- Goes behind the toothed rack on a drilling machine's arm and sets how far the rack stands out toward its gear.
- Datum: the rack's left end, the tips of its downward teeth, and the floor of the arm's channel.
- The channel runs from 14 mm below the tips to 36 mm above them.
- The rack is 424 mm long, 20 mm high and 13 mm thick.
- The gear's teeth lie from 5 to 15 mm in front of the channel's floor. A wall of the moving head passes at 16 mm.
- Four M6 screws at x 14, 146, 278 and 410 and two 6 mm dowels at x 40 and 384, all 12 mm above the tips, go through into the arm.
- Load: 320 N along the rack, clamped by those screws.
- Oiled, some chips. One per machine, 200 a year.

The thickness follows from two limits. The 13 mm rack must cover the gear from 5 to 15 mm and stay short of the wall at 16 mm. With 2 mm behind it the rack spans 2 to 15 mm, so the gear bears over its whole width and 1 mm of air is left. With nothing behind it, 2 mm of the gear's width would miss the rack.

So this is a plain strip of 2 mm mild steel sheet, cut by laser and blackened. It is 424 mm long like the rack and 48 mm high, which leaves 1 mm at each edge of the channel. The channel keeps it straight while the screws are started.

All six holes are 6.6 mm. The dowels locate the rack directly in the arm, so the packing needs no close fit on them.

The part in OpenSCAD (millimetres):

```openscad
// Rack packing. Origin at the rack's left end, level with the tips of its teeth, on the face that the rack lies against; the channel's floor is at y = 2.

$fn = 96;

CLEAR_6 = 6.6;  // ISO 273, medium
WAY_Z = 163;
CHANNEL_H = 50;
PACKING_T = 2;
ARM_RACK_L = 424;
ARM_RACK_Z = 152;  // tips of the teeth, which point down
ARM_RACK_SCREWS = [14, 146, 278, 410];
ARM_RACK_SCREW_Z = 12;
ARM_RACK_DOWELS = [40, 384];

module oblong(u0, u1, v0, v1, radius) {
    offset(r = radius)
        offset(delta = -radius)
            translate([u0, v0])
                square([u1 - u0, v1 - v0]);
}

z = WAY_Z - ARM_RACK_Z;

module packing() {
    translate([0, PACKING_T, 0])
        rotate([90, 0, 0])
            linear_extrude(PACKING_T)
                difference() {
                    oblong(0, ARM_RACK_L, z - CHANNEL_H / 2 + 1, z + CHANNEL_H / 2 - 1, 1);
                    for (x = concat(ARM_RACK_SCREWS, ARM_RACK_DOWELS))
                        translate([x, ARM_RACK_SCREW_Z])
                            circle(d = CLEAR_6);
                }
}

packing();
```
